- Holds a rotary encoder with a 63.7 mm measuring wheel, and lets it follow a tank floor.
- Datum: pivot axis; x toward the wheel, z up. The arm turns on a 5 mm shoulder, 6 mm long, beside a flat bracket.
- Encoder axis at (38, -16.2). Its body, 38 mm in diameter, is on the bracket's side; its 20 mm pilot and three M3 threads on a 30 mm circle face the arm. The wheel runs on the other side, 7 mm from the bracket's face.
- A fixed 3 mm pin at (0, -13) must limit the swing to about 8 degrees up and 17 down.
- A coil spring of 8 mm diameter pushes down at x 24, centred on the bracket's face, with 25 N. Its upper seat is at z 30; fitted length 21 mm.
- Dust and drips.
- 40 needed a year.

The space beside the bracket sets the thickness: 5.8 mm on a 6 mm shoulder leaves 0.2 mm of play, so the arm swings freely without wobbling much, and the wheel clears it.

A single hole does the work of two stops. It is 8.5 mm wide round the 3 mm pin, at 13 mm radius, which allows 12.1 degrees each way. Turning the hole's centre by 4.5 degrees makes that 7.6 up and 16.6 down.

The spring's axis lies on the arm's inner face, so a small boss reaches 6 mm to that side, and a pocket 8.6 mm wide and 3 mm deep spans arm and boss. The boss stays above z 4, clear of the encoder's body by about 2 mm. From x 24, 25 N at the spring gives 25 x 24 / 38 = 16 N at the wheel.

The pilot hole is 20.2 mm. The arm is milled from 6061, with 40 a year too few for a casting.

CAD program (CadQuery, mm):

```python
"""Encoder arm."""

import math
import cadquery as cq

CLEAR = {3: 3.4, 4: 4.5, 5: 5.5, 6: 6.6}
WHEEL_X = 119
ARM_PIVOT, MEASURING_D = (81, -28, 48), 63.66  # a wheel of 200 mm round
ENCODER_AT = (WHEEL_X - ARM_PIVOT[0], MEASURING_D / 2 - ARM_PIVOT[2])
PILOT_D = 20
ENCODER_CIRCLE = 30
PILOT_HOLE_D = PILOT_D + 0.2
ENCODER_SCREWS = [(ENCODER_CIRCLE / 2 * math.cos(math.radians(a)), ENCODER_CIRCLE / 2 * math.sin(math.radians(a))) for a in (30, 150, 270)]
LAP = 6
ARM_T = 5.8
ARM_PLAY = 0.1
ARM_EYE_R = 8
ARM_RING_R = 21
ARM_BORE = 5.05
ARM_BOSS_X, ARM_BOSS_Z = (17, 31), (4, 12)
STOP_R, STOP_HOLE, STOP_SHIFT = 13, 8.5, 4.5
STOP_HOLE_AT = (STOP_R * math.sin(math.radians(STOP_SHIFT)), -STOP_R * math.cos(math.radians(STOP_SHIFT)))
SPRING_X = 24
SPRING_POCKET = 8.6
SPRING_SEAT = 3


def trim(x, y, z):
    """A block between the limits x, y and z."""
    return cq.Workplane("XY", origin=(x[0], y[0], z[0])).box(x[1] - x[0], y[1] - y[0], z[1] - z[0], centered=False)


def outline(corners):
    """A plate through corners (x, z) or (x, z, radius)."""
    plate = cq.Workplane("XZ", origin=(0, ARM_PLAY, 0)).polyline([c[:2] for c in corners]).close().extrude(-ARM_T)
    for x, z, radius in (c for c in corners if len(c) == 3):
        corner = cq.selectors.NearestToPointSelector((x, ARM_PLAY + ARM_T / 2, z))
        plate = plate.edges("|Y").edges(corner).fillet(radius)
    return plate


def arm_outline():
    top, ring = ARM_BOSS_Z[1], ARM_RING_R
    x, z = ENCODER_AT
    return outline([(-ARM_EYE_R, ARM_EYE_R, 6), (-ARM_EYE_R, -STOP_R - ARM_EYE_R, 6), (x - ring / 2, z - ring, 12), (x + ring, z - ring, 16), (x + ring, z + ring, 16), (ARM_BOSS_X[1], top), (ARM_BOSS_X[0], top)])


arm = (
    arm_outline()
    .union(trim(ARM_BOSS_X, (-LAP, ARM_PLAY), ARM_BOSS_Z))  # the spring's seat
    .pushPoints([(0, 0)]).circle(ARM_BORE / 2).cutBlind(-ARM_T)
    .pushPoints([STOP_HOLE_AT]).circle(STOP_HOLE / 2).cutBlind(-ARM_T)
    .pushPoints([ENCODER_AT]).circle(PILOT_HOLE_D / 2).cutBlind(-ARM_T)
    .pushPoints([(ENCODER_AT[0] + x, ENCODER_AT[1] + z) for x, z in ENCODER_SCREWS]).circle(CLEAR[3] / 2).cutBlind(-ARM_T)
    .cut(cq.Workplane("XY", origin=(SPRING_X, 0, ARM_BOSS_Z[1])).circle(SPRING_POCKET / 2).extrude(-SPRING_SEAT))
)

result = arm
```
